- Needed: 24,000 a year, six for each underwater robot.
- Job: close the open end of a thruster's motor pod and smooth the flow round it. The propeller reverses, so water comes from both ends.
- Datum: the pod's end face, on its axis; heights away from the pod.
- The pod is 30.6 mm across at that face. A recess in its mouth is 28.8 mm across and 2 mm deep; behind it the bore is about 26.6 mm.
- A 5 mm boss inside the pod ends level with the face, 10.8 mm off the axis. It has a 1.8 mm pilot hole, 10.5 mm deep, for a 2.2 mm tapping screw.
- Shaft and collar end inside the pod.
- Flooded inside and out down to 100 m, so it bears no pressure difference. No thrust passes through it.
- It is removed to service the motor.

With water on both sides and no thrust, shape matters more than strength. I make a blunt cone 20 mm long that starts flush with the pod at 30.6 mm and rounds over to its tip. It is hollow with a 2 mm wall, moulded in PA6-GF30, and opens at its base, so the core pulls straight out.

A lip 1.8 mm high centres it in the pod's recess with 0.1 mm of play. The lip is left out beside the pod's boss, where only 0.1 mm would remain between them.

The single screw has to stand over that boss, off the axis. Its head sits in a 4.8 mm well, 8 mm above the base, which sinks it below the curved surface. A 7.4 mm column under the well carries the clamping force straight to the boss. A 16 mm screw then has 8 mm in the pod.

CAD program (CadQuery, mm):

```python
"""Pod cone. Here z runs into the pod, whose end face lies at z = -12; the cone's tip points toward -z."""

import math
import cadquery as cq


def tan(degrees):
    return math.tan(math.radians(degrees))


DRAFT = 0.75
SMALL_CLEAR = 2.4
SMALL_WELL = 4.8
POD_R = 15.5
POD_END_R = 15.3
POD_WALL = 2
POD_Z = (-12, 11)
POD_LIP_H = 1.8
CONE_LINE = [(POD_END_R, POD_Z[0]), (14.2, -20), (10, -27), (5.4, -30.2), (0.4, -32)]
CONE_SCREW_R, CONE_SCREW_Z, CONE_BOSS_D = 10.8, -20, 7.4


def peg(at, d, start, end, draft=DRAFT):
    """An upright round of diameter d at height start, which widens by the draft toward end."""
    length = abs(end - start)
    cone = cq.Solid.makeCone(
        d / 2, d / 2 + length * tan(draft), length, cq.Vector(*at, start), cq.Vector(0, 0, end - start)
    )
    return cq.Workplane(obj=cone)


POD_LIP_R = POD_END_R - 0.9


def ogive(line, inset=0.0):
    """A cone with a curved side through (radius, z) points from its base to its tip, or the room inside it."""
    curve = cq.Edge.makeSpline([cq.Vector(r, z, 0) for r, z in line])
    points = []
    for k in range(9):
        p, t = curve.positionAt(k / 8), curve.tangentAt(k / 8)
        points.append((p.x + t.y * inset, p.y - t.x * inset))
    points = [(points[0][0], line[0][1])] + [p for p in points[1:] if p[0] > 0.3]
    return (
        cq.Workplane("XZ")
        .moveTo(*points[0])
        .spline(points[1:], includeCurrent=True)
        .lineTo(0, points[-1][1])
        .lineTo(0, line[0][1])
        .close()
        .revolve(360, (0, 0, 0), (0, 1, 0))
    )


base = POD_Z[0]
room = ogive(CONE_LINE, POD_WALL).cut(peg((-CONE_SCREW_R, 0), CONE_BOSS_D, base, CONE_LINE[-1][1]))
cone_well = peg((-CONE_SCREW_R, 0), SMALL_WELL, CONE_SCREW_Z, CONE_LINE[-1][1])

# locating lip
lip = (
    cq.Workplane("XY", origin=(0, 0, base))
    .circle(POD_LIP_R - 0.1)
    .circle(POD_END_R - POD_WALL + 0.1)
    .extrude(POD_LIP_H)
    .cut(cq.Workplane("XY").box(10, 9, 4 * POD_LIP_H).translate((-POD_R, 0, base)))
)

screw_hole = (
    cq.Workplane("XY", origin=(-CONE_SCREW_R, 0, CONE_SCREW_Z))
    .circle(SMALL_CLEAR / 2)
    .extrude(base - CONE_SCREW_Z)
)

result = ogive(CONE_LINE).cut(room).cut(cone_well).union(lip).cut(screw_hole)
```
